An air-powered hold-down clamp needs a base that carries its rocking cylinder; 6,000 are wanted a year. Measured from the base's front edge and the fixture's surface, the cylinder's pivot axis is 74 mm back and 50.8 mm up. Two pressed-in sleeves, 11.54 mm over their seats, carry it, and their collars bear 22.36 mm either side of the middle. The cylinder rocks 29 degrees and thrusts with up to 804 N, shared by both sides. Four M6 or 1/4 inch bolts at 15.85 and 34.95 mm back, 15.9 mm either side of the middle, also clamp the linkage's two feet on top, which lie flat from 8.74 mm outward. A 5 mm rivet with a 7.4 mm countersunk head locates each foot midway between its bolts. The underside must sit flat, mass is tight, and weld dust gets everywhere.

The bolts clamp the linkage's feet directly, so this part carries only 402 N a side from the cylinder. Around each sleeve 4.95 mm of metal remains: 402 / (2 × 4.95 × 3.04) = 13 MPa. The ear is stressed more in bending, where it leaves the floor's heel: it is 30 mm deep there, and the thrust passes 39 mm from the middle of that section, so 6 × 402 × 39 / (3.04 × 30²) = 34 MPa, with at most 402 / (30 × 3.04) = 4 MPa of direct pull on top. Soft DC01 is ample, and it folds to a 1.6 mm radius.

One 3.04 mm strip, stamped and folded into a U, gives the floor and both ears. The ears lean back 23 mm beyond the 50.8 mm floor to reach the pivot, with edges that run straight from low lips to a 10.7 mm radius round it. The two 11.5 mm holes are reamed in line after folding, so the sleeves share one axis. The floor's bolt and rivet holes are also drilled after folding: the bolt holes end 1.3 mm from the folds, which would pull them oval.

The rivet holes are countersunk from below to keep the underside flat. A 29 × 16 mm window removes floor on which the feet don't rest, and saves 11 g. The fixture closes it from below, so weld dust gathers there and must be blown out from between the feet; nothing moves within 9 mm of the floor, so the dust jams nothing meanwhile. Zinc plating protects the steel.

CAD program (CadQuery, mm):

```python
"""Bracket."""

from math import acos, atan2, cos, dist, pi, sin
import cadquery as cq

SHEET = 3.04  # 11 gauge; every pivot keeps end play with strip 0.15 over
TRUNNION = (74.0, 50.8)
BRACKET_L, BRACKET_W = 50.8, 50.8
FLOOR, BRACKET_R = SHEET, 1.6  # the least bend radius of this strip
LIP_H, HEEL_H, LIP_R, HEEL_R = 7.8, 8.8, 2.0, 3.0
EAR_R, EAR_HOLE = 10.7, 11.5
DRAIN_X, DRAIN_L, DRAIN_W, DRAIN_R = 31.0, 29.0, 16.0, 3.0  # window between the feet: saves weight
MOUNT_HOLE, MOUNT_ALONG, MOUNT_ACROSS = 7.1, 19.1, 31.8  # for M6 or 1/4 inch bolts, the front pair driven with the clamp open
FOOT_RIVET_D = 5.0
FOOT_RIVET_HEAD = 7.6
MOUNT_HOLES = [(BRACKET_L / 2 + i * MOUNT_ALONG / 2, k * MOUNT_ACROSS / 2) for k in (-1, 1) for i in (-1, 1)]
FOOT_RIVETS = [(BRACKET_L / 2, k * MOUNT_ACROSS / 2) for k in (-1, 1)]
EAR_ROOT = BRACKET_R + FLOOR


def channel(width, r):
    """A block as long and high as the bracket, its two lower long edges rounded."""
    return (
        cq.Workplane("XY")
        .box(TRUNNION[0] + EAR_R, width, TRUNNION[1] + EAR_R, centered=(False, True, False))
        .edges("|X and <Z")
        .fillet(r)
    )


def tangent(point, centre, r, side):
    """Where a line from point touches a circle."""
    a = atan2(point[1] - centre[1], point[0] - centre[0]) + side * acos(r / dist(point, centre))
    return centre[0] + r * cos(a), centre[1] + r * sin(a)


def ear_outline():
    lip, heel = (0, LIP_H), (BRACKET_L, HEEL_H)
    nose = (TRUNNION[0] + EAR_R * cos(pi / 4), TRUNNION[1] + EAR_R * sin(pi / 4))
    return (
        cq.Workplane("XZ", origin=(0, BRACKET_W, 0))
        .moveTo(0, 0)
        .lineTo(BRACKET_L, 0)
        .lineTo(*heel)
        .lineTo(*tangent(heel, TRUNNION, EAR_R, 1))
        .threePointArc(nose, tangent(lip, TRUNNION, EAR_R, -1))
        .lineTo(*lip)
        .close()
        .extrude(2 * BRACKET_W)
        .edges(cq.selectors.NearestToPointSelector((BRACKET_L, 0, HEEL_H)))
        .fillet(HEEL_R)
        .edges(cq.selectors.NearestToPointSelector((0, 0, LIP_H)))
        .fillet(LIP_R)
    )


drain = (
    cq.Workplane("XY", origin=(DRAIN_X, 0, 0))
    .box(DRAIN_L, DRAIN_W, FLOOR, centered=(True, True, False))
    .edges("|Z")
    .fillet(DRAIN_R)
)

trunnion_hole = (
    cq.Workplane("XZ", origin=(0, BRACKET_W, 0))
    .moveTo(*TRUNNION)
    .circle(EAR_HOLE / 2)
    .extrude(2 * BRACKET_W)
)

underside = cq.Workplane(cq.Plane(origin=(0, 0, 0), xDir=(1, 0, 0), normal=(0, 0, -1)))

bracket = (
    channel(BRACKET_W, EAR_ROOT)
    .cut(channel(BRACKET_W - 2 * FLOOR, BRACKET_R).translate((0, 0, FLOOR)))
    .intersect(ear_outline())
    .cut(trunnion_hole)
    .cut(drain)
    .copyWorkplane(underside)
    .pushPoints(MOUNT_HOLES)
    .hole(MOUNT_HOLE)
    .pushPoints(FOOT_RIVETS)
    .cskHole(FOOT_RIVET_D, FOOT_RIVET_HEAD, 90)
)

result = bracket
```
